- Datum: the point where the vertical rotor axis crosses the motor axis, z up, mm.
- Turns a motor's drive through a right angle into a drone's rotor shaft, at 22 to 9.
- Pinion: PA6, 9 teeth, module 0.3, 20°, profile shift 0.25, tip diameter 3.4, root 2.1, spanning 1.9 to 4.3 from the rotor axis.
- Shaft: 1.5 across, knurled to 1.6 across between z −1.8 and 2.0. The propeller stops on its upper end, 0.4 above the arm.
- Two oil-filled bronze bushes hold the shaft; their flanges, 4.0 across with the bore's mouth 1.93 across, face each other at z −2.6 and 2.9. The gear must carry the rotor's thrust between them.
- Loads: up to 3.3 mN m as the motor starts, 9.2 mN m plus the armature's momentum for up to 20 ms when the rotor is blocked, 0.38 N upward, up to about 19,000 rpm.
- Room: 8.8 across, up to z 3.3.
- Made 400,000 times a year.

Thrust and mesh are both set by one moulded piece, so no collar is needed. The hub runs from z −2.6 to 2.7, and its ends bear on the two flanges with 0.2 of end play. Where the gear sits on the shaft then sets neither mesh nor end play. But the hub must cover the knurl, which would otherwise run against a bush. It does so with 0.8 to spare below and 0.7 above. The propeller allows less: if the gear sits 0.4 too high on the shaft, the propeller rubs on the arm. Lift presses the upper end with 0.38 N. The teeth's flanks slope about 29° at mid-length, so 1.0 N of tooth force pushes the gear up with another 1.0 × tan 29° = 0.55 N. Together that is at most 0.93 N on about 4.6 mm², or 0.20 MPa, while the rotor turns.

Acetal suits both the oiled bronze and the nylon pinion. The hub is 3.1 across, which leaves 0.35 to the pinion's end. A 0.8 web, 8.0 across, carries 22 teeth between radii 3.2 and 3.9, above the pinion. The tooth force is at most 3.3 mN m / 3.3 mm = 1.0 N as the motor starts, and 9.2 / 3.3 = 2.8 N from the motor when the rotor is blocked. The teeth are 0.7 long and taper from 0.85 thick at mid-root to 0.1 at the tip, so a single tooth loaded at its tip is weakest about 0.14 from there, where it is 0.25 thick. The force stands square to the flank and crosses the tooth's middle 0.11 from that section, so 2.8 N gives 6 × 2.8 × 0.11 / (0.7 × 0.25²) = 42 MPa, under acetal's 60 or so. This leaves out the armature's momentum, which the teeth must also stop when a blade strikes something. Block a prototype's propeller at full throttle and look at the teeth.

When lift raises the gear by 0.2, the teeth still overlap by 0.38, and by 0.32 at their outer ends. Their inner ends are thinned, so the raised gear bears on flanks and not on an edge. The 1.48 bore presses onto the knurl.

CAD program (build123d, mm):

```python
"""Crown gear. The two ends of its hub are the rotor's thrust faces, so its place on the shaft sets neither mesh nor end play."""

import math
from build123d import *

RIB_DRAFT = 0.5
LEAD_IN = 0.3  # chamfer at the mouth of a fit and on the end that enters it
MODULE, PINION_TEETH, CROWN_TEETH, PRESSURE_ANGLE = 0.3, 9, 22, 20
PINION_SHIFT = 0.25
END_PLAY = 0.2  # as drawn the hub rests on the lower bush, the mesh's deepest; lift raises it to the upper bush
CROWN_RADII, CROWN_ROOT, CROWN_WEB, HUB_D = (3.2, 3.55, 3.9), 1.8, 0.8, 3.1
CROWN_TIPS, BACKLASHES = (1.12, 1.12, 1.18), (0.18, 0.08, 0.08)  # at each radius; the inner end is eased, so a lifted crown bears on its flanks
BUSH_FLANGE = 0.4
BUSH_SEAT_Z = (-3.0, 3.3)
HUB_Z = (BUSH_SEAT_Z[0] + BUSH_FLANGE, BUSH_SEAT_Z[1] - BUSH_FLANGE - END_PLAY)
SHAFT_D = 1.5
KNURL_BORE = 0.02
RATIO = CROWN_TEETH / PINION_TEETH


def level(z):
    return Plane.XY.offset(z)


def stud(x, y, d, start, to, draft=RIB_DRAFT):
    """A drafted round boss or core pin, d across where it starts."""
    taper = abs(to - start) * math.tan(math.radians(draft))
    return Solid.make_cone(d / 2, d / 2 - taper, abs(to - start), Plane((x, y, start), z_dir=(0, 0, to - start)))


def lead_in(x, y, d, z, way, size=LEAD_IN):
    """The chamfer at the mouth of a bore that runs from z up (1) or down (-1)."""
    return stud(x, y, d + 2 * size, z, z + way * (size + 0.1), 45)


def flank_angle(radius):
    """Half the angle that a pinion tooth fills at a radius, before backlash."""
    pressure = math.radians(PRESSURE_ANGLE)
    base = MODULE * PINION_TEETH / 2 * math.cos(pressure)
    local = math.acos(min(base / radius, 1))
    at_pitch = (math.pi / 2 + 2 * PINION_SHIFT * math.tan(pressure)) / PINION_TEETH
    return at_pitch + (math.tan(pressure) - pressure) - (math.tan(local) - local), local


def crown_tooth():
    """A face-gear tooth along +x. At each radius it is the rack that rolls on the pinion there."""
    sections = []
    for radius, tip, backlash in zip(CROWN_RADII, CROWN_TIPS, BACKLASHES):
        rolling = radius / RATIO
        half_angle, pressure = flank_angle(rolling)
        half = lambda z: math.pi * radius / CROWN_TEETH - rolling * half_angle - backlash / 2 + (z - rolling) * math.tan(pressure)
        top = CROWN_ROOT + 0.02
        points = [(-half(top), top), (-half(tip), tip), (half(tip), tip), (half(top), top)]
        sections.append(Wire.make_polygon([(radius, y, z) for y, z in points]))
    return Solid.make_loft(sections)


with BuildPart() as gear:
    with BuildSketch(level(CROWN_ROOT)):
        Circle(CROWN_RADII[-1] + 0.1)
    extrude(amount=CROWN_WEB)
    add(stud(0, 0, HUB_D, HUB_Z[1], HUB_Z[0]))
    with PolarLocations(0, CROWN_TEETH, 180 / CROWN_TEETH):
        add(crown_tooth())
    Hole((SHAFT_D - KNURL_BORE) / 2)
    add(lead_in(0, 0, SHAFT_D - KNURL_BORE, HUB_Z[0], 1), mode=Mode.SUBTRACT)

result = gear.part
```
